This piece keeps a track module from sliding off the fixed shaft on which it rocks. The shaft is 60 mm in diameter. Its end face has two M10 threads, 36 mm apart across the centre, and between them a grease nipple with an 11 mm hexagon that must stay within reach. The module's bronze bush ends in a flange of 60 mm bore and 80 mm outside, 0.4 mm short of the shaft's end.

A side plate with an 83 mm hole has to come off over your piece during a track change. Skidding sideways, the module pulls outward with up to 8 kN. It works in mud and spray, 160 a year.

A flat disc does it. At 80 mm across it covers the bush's flange fully and still passes the 83 mm hole with 1.5 mm a side.

The screws lie on one diameter, so the disc wants to fold along that line. Half the pull, 4 kN, acts about 22 mm from it and makes 89 N m. Two 11 mm screw holes and an 18 mm centre hole leave 40 mm of width. At 8 mm thick that is 209 MPa in S355; at 6 mm it would be 371, over the yield.

A 15 mm centre hole would clear the nipple's hexagon, 12.7 mm over its corners, but wouldn't leave it within reach. The hexagon lies at the bottom of the hole, where an 11 mm socket, about 16 mm outside, would be 1 mm too big to go in, and a grease gun's coupler of about 15 mm would have no room either. At 18 mm the socket has 1 mm a side and the coupler 1.5 mm, and the hole stops 1 mm short of the screws' 16 mm heads. The blank is laser-cut from plate and its screw holes are drilled. The 0.4 mm step leaves the module free to rock when the screws are tight.

The part in build123d (millimetres):

```python
"""Trunnion cap."""

import math
from build123d import *

TRUNNION_PCD = 36
OUTER_T = 8


def cos(angle):
    return math.cos(math.radians(angle))


def sin(angle):
    return math.sin(math.radians(angle))


def ring(count, diameter, start=0.0):
    """Points evenly spaced on a circle."""
    return [(diameter / 2 * cos(start + 360 * k / count), diameter / 2 * sin(start + 360 * k / count)) for k in range(count)]


BASE = (Align.CENTER, Align.CENTER, Align.MIN)

with BuildPart() as cap:
    Cylinder(80 / 2, OUTER_T, align=BASE)
    with Locations(*ring(2, TRUNNION_PCD, 90)):
        Hole(11 / 2)
    Hole(18 / 2)  # lets a socket and a grease gun's coupler in to the nipple

result = cap.part
```
